- Leads filtered hydraulic oil from the top of a return filter back into the tank beneath it.
- Datum: upper face of the tank lid, on the filter's axis.
- Filter outlet: faces up at 320 mm, takes an 18 mm tube 20 mm deep and grips it with a cutting ring and nut.
- Lid: a 19 mm hole, 72 mm to the side of the filter's axis.
- Oil: up to 23 L/min, almost without pressure. Its lowest level is 168 mm below the datum; the tank floor is 515 mm below.
- Oil must enter well under the surface, or it foams, and must not stir up dirt from the floor.
- Quantity: 10 a year.

The outlet and the hole both face up, 72 mm apart, so one half-turn of 36 mm radius joins them. That is twice the tube's diameter, which a mandrel bender makes without kinking. A hose would need a far wider loop, and elbows would add joints that can leak.

The tube is 18 × 1.5 mm stainless, which needs no coating inside or out. Its 15 mm bore has 177 mm², so 23 L/min flows at about 2.2 m/s.

The short leg is 60 mm: 20 mm in the filter and 40 mm straight for the nut. The long leg runs down through the lid to 400 mm below its upper face. There the mouth is 232 mm under the lowest oil level and 115 mm above the floor. Both ends are cut square.

The lid's 19 mm hole is too tight. It leaves 0.5 mm round the tube, while a bend that is half a degree out carries the long leg 3 mm aside over the 360 mm down to the lid. The gap also lets dust into the oil. So the lid's designer is asked to widen the hole to 26 mm on the same centre, which leaves 4 mm round the tube.

A flat ring of 3 mm NBR rubber, 17 mm inside and 40 mm outside, covers the hole. It is pushed up the long leg before the pipe goes in, and then slid down onto the lid, where its tight bore holds it. Even with the tube against one side of the hole, the ring overlaps the far edge by 3 mm.

The model, in build123d, has only the pipe, as the rubber ring is a piece of its own:

```python
"""Return pipe. z = 0 is its end in the filter, 300 mm above the lid's upper face; the long leg is at x = 72."""

from build123d import *

FILTER = (56, 320)
PIPE = (18, 1.5)  # a rubber ring, 17 x 40 x 3, goes on the long leg and covers the lid's hole, which is to be widened from 19 to 26 mm
PIPE_R = 36
CUT = Mode.SUBTRACT
PIPE_IN = 20
PIPE_RISE = 40
PIPE_DOWN = 400

top = PIPE_IN + PIPE_RISE
with BuildPart() as pipe:
    with BuildLine() as path:
        Line((0, 0, 0), (0, 0, top))
        ThreePointArc((0, 0, top), (PIPE_R, 0, top + PIPE_R), (2 * PIPE_R, 0, top))
        Line((2 * PIPE_R, 0, top), (2 * PIPE_R, 0, top - PIPE_RISE - FILTER[1] - PIPE_DOWN))
    with BuildSketch():
        Circle(PIPE[0] / 2)
        Circle(PIPE[0] / 2 - PIPE[1], mode=CUT)
    sweep(path=path.line)

result = pipe.part
```
